All power and signal lines of a robot head pass through one round hatch on top, and this cover carries their two panel couplings. It sits on a 2 mm compressed gasket over a rim 156 mm in diameter with a 126 mm opening; six M4 threads lie on a 141 mm circle about the centre, the first on the x axis. Each coupling has an M25×1.5 thread, a 32 mm hexagon above the cover, and a 24 mm plug below it that must pass through the opening. A fitter lifts the cover with its cables attached. The motor leads through the power coupling carry 230 V. The surroundings are dry but wiped daily. Sixty are needed each year.

A flat disc is enough, since the gasket seals and the couplings bring their own shells. I make it 156 mm in diameter, flush with the rim, from 6.35 mm 6061 plate.

The couplings screw straight into the plate. At a pitch of 1.5 mm, that thickness gives 6.35 / 1.5 = 4.2 turns, so no loose nuts are needed inside the head.

They stand 49 mm either side of the centre on the y axis. The edge of a plug below is then at 49 + 12 = 61 mm, 2 mm inside the opening's 63 mm radius. On that axis each hexagon also falls midway between two cover screws, where a spanner has most room.

The six screw holes are 4.5 mm. The disc is laser cut, drilled, tapped and anodised against the daily wiping.

The anodising and the gasket insulate the cover, so without an earth point a chafed 230 V lead could make it live under a hand. It therefore has an M4 thread through the plate, 40 mm from the centre on the x axis, with a 12 mm circle round it on the underside masked from the anodising. That circle reaches out to 40 + 6 = 46 mm, inside the opening's 63 mm radius. An M4 × 6 screw from below, set with thread-locker, closes that hole and holds the ring terminal of an earth wire from the power coupling's earth contact. It is shorter than the plate is thick, so it can't stand out of the wiped face.

The model, in OpenSCAD:

```openscad
// Service plate.

$fn = 96;

HATCH_D = 156;
HATCH_RIM = 15;
HATCH_T = 6.35;
SOCKET_Y = 49;
EARTH_X = 40;
CLEARANCE = 4.5;  // for M4 screws

// Spots evenly spaced on a pitch circle.
module ring(d, count, start = 0) {
    for (k = [0 : count - 1])
        rotate(start + 360 * k / count)
            translate([d / 2, 0])
                children();
}

module hatch_spots() {
    ring(HATCH_D - HATCH_RIM, 6)
        children();
}

module hatch_sheet() {
    difference() {
        circle(d = HATCH_D, $fn = 360);
        hatch_spots()
            circle(d = CLEARANCE);
    }
}

linear_extrude(height = HATCH_T)
    difference() {
        hatch_sheet();
        for (s = [-1, 1])
            translate([0, s * SOCKET_Y])
                circle(d = 25);  // M25 x 1.5
        translate([EARTH_X, 0])
            circle(d = 4);  // for the earth screw; a 12 mm circle round it on the underside stays free of anodising
    }
```
